For the water monitor's tilt axis we need the worm, one a robot and 50 a year. Zero is the point on the worm's axis nearest the worm wheel's axis, positive toward the handwheel.

The bronze wheel has 50 teeth of module 2, throated for a right-hand, single-start worm of 22.4 mm pitch diameter, 61.2 mm from its axis. It delivers up to 70 N m, so it pushes along the worm with 1.4 kN either way.

Two angular-contact bearings, 12 x 28 x 8, sit at -57 to -49 and 49 to 57, in one straight 28 mm bore through which the worm goes in. Their inner rings are 17 mm across. The gearmotor's tang, 7 x 2.95 mm, reaches from the motor's side to -52.5 and brings 4 N m. A 12 mm lip seal runs at 58 to 65. The handwheel's 12 mm bore covers 126 to 152, with a 4 mm cross pin at 136. Spray and damp are constant.

Spray rules out plain steel, and a sliding thread needs a hard flank, so the worm is turned from 420 stainless, hardened, then ground on its journals and polished on its flanks.

The thread is 36 mm long and 26.4 mm over its tips, so it passes through the 28 mm bearing bore. Its lead is 6.28 mm, about 5 degrees at the pitch line.

On both sides the shaft is 16 mm thick. The shoulders stop the 17 mm inner rings without touching the outer ones, and pass the 1.4 kN on to either bearing. The journals are 12.01 mm, a light press fit.

A slot 3 mm wide and 5 deep in the motor's end takes the tang, so motor and worm needn't line up perfectly. At the other end an 11.95 mm shaft runs through the seal to 152 mm, the full depth of the handwheel's hub, with a 4 mm cross hole at 136 for its pin.

The part in build123d (millimetres):

```python
"""Long worm."""

import math
from build123d import *

SUBTRACT = Mode.SUBTRACT
K5 = 0.01
MODULE = 2
FLANK_ANGLE = 20
BACKLASH = 0.08
WORM_PITCH_D = 22.4
LEAD = math.pi * MODULE
FLANK_SLOPE = math.tan(math.radians(FLANK_ANGLE))
BARREL_L = 62
WORM_HALF = 18
WORM_PILOT = (27.9, 5)
WORM_RACES = (WORM_PILOT[1] - BARREL_L, BARREL_L - WORM_PILOT[1] - 8)
HANDWHEELS_Z = {"pan": 108, "tilt": 126}
HUB_DEPTH = 26
PIN_Z = 10


def contour(points, plane=Plane.XY):
    """A closed outline; a third number rounds that corner."""
    with BuildSketch(plane) as sketch:
        Polygon(*(p[:2] for p in points), align=None)
        for radius in {p[2] for p in points if len(p) > 2}:
            spots = [p[:2] for p in points if p[2:] == (radius,)]
            fillet([v for v in sketch.vertices() if any(math.dist(tuple(v)[:2], p) < 1e-4 for p in spots)], radius)
    return sketch.sketch


def section(*points):
    """The half section of a turned piece, as (diameter, z); a third number chamfers that corner."""
    spots, out = [Vector(p[0] / 2, p[1]) for p in points], []
    for k, p in enumerate(points):
        near = (spots[k - 1], spots[(k + 1) % len(spots)])
        out += [spots[k] + (q - spots[k]).normalized() * p[2] for q in near] if len(p) > 2 else [spots[k]]
    return contour([(v.X, v.Y) for v in out], Plane.XZ)


def discs(spots, d, plane=Plane.XY):
    with BuildSketch(plane) as sketch:
        with Locations(*spots):
            Circle(d / 2)
    return sketch.sketch


WORM_ROOT = WORM_PITCH_D - 2.4 * MODULE
WORM_TIP = WORM_PITCH_D + 2 * MODULE
GROOVE_FLOOR = LEAD / 2 + BACKLASH / 2 - 2.4 * MODULE * FLANK_SLOPE
WORM_JOURNAL, WORM_SHAFT = 12 + K5, 11.95


def worm_blank(axis, stock=0.0):
    """stock: what is left on the diameter of journals and shaft for grinding."""
    (motor, wheel), end, journal, shaft = WORM_RACES, HANDWHEELS_Z[axis] + HUB_DEPTH, WORM_JOURNAL + stock, WORM_SHAFT + stock
    return section((0, motor), (journal, motor, 0.5), (journal, motor + 8), (16, motor + 8), (16, -WORM_HALF), (WORM_TIP, -WORM_HALF, 3), (WORM_TIP, WORM_HALF, 3), (16, WORM_HALF), (16, wheel),
                   (journal, wheel), (journal, wheel + 8), (shaft, wheel + 8.5), (shaft, end, 0.5), (0, end))


axis = "tilt"

wide = GROOVE_FLOOR + (WORM_TIP + 0.6 - WORM_ROOT) * FLANK_SLOPE
groove = contour([(WORM_ROOT / 2, -GROOVE_FLOOR / 2), (WORM_TIP / 2 + 0.3, -wide / 2), (WORM_TIP / 2 + 0.3, wide / 2), (WORM_ROOT / 2, GROOVE_FLOOR / 2)], Plane.XZ)
turn = Solid.sweep(groove.face(), Edge.make_helix(LEAD, LEAD, WORM_PITCH_D / 2), is_frenet=True)
with BuildPart() as worm:
    revolve(Rot(0, 0, 90) * worm_blank(axis), Axis.Z)
    for k in range(-4, 4):
        add(Pos(0, 0, k * LEAD) * turn, mode=SUBTRACT)
    with Locations((0, 0, WORM_RACES[0])):
        Box(14, 3, 10, mode=SUBTRACT)
    extrude(discs([(0, HANDWHEELS_Z[axis] + PIN_Z)], 4, Plane.YZ), 7, both=True, mode=SUBTRACT)

result = worm.part
```
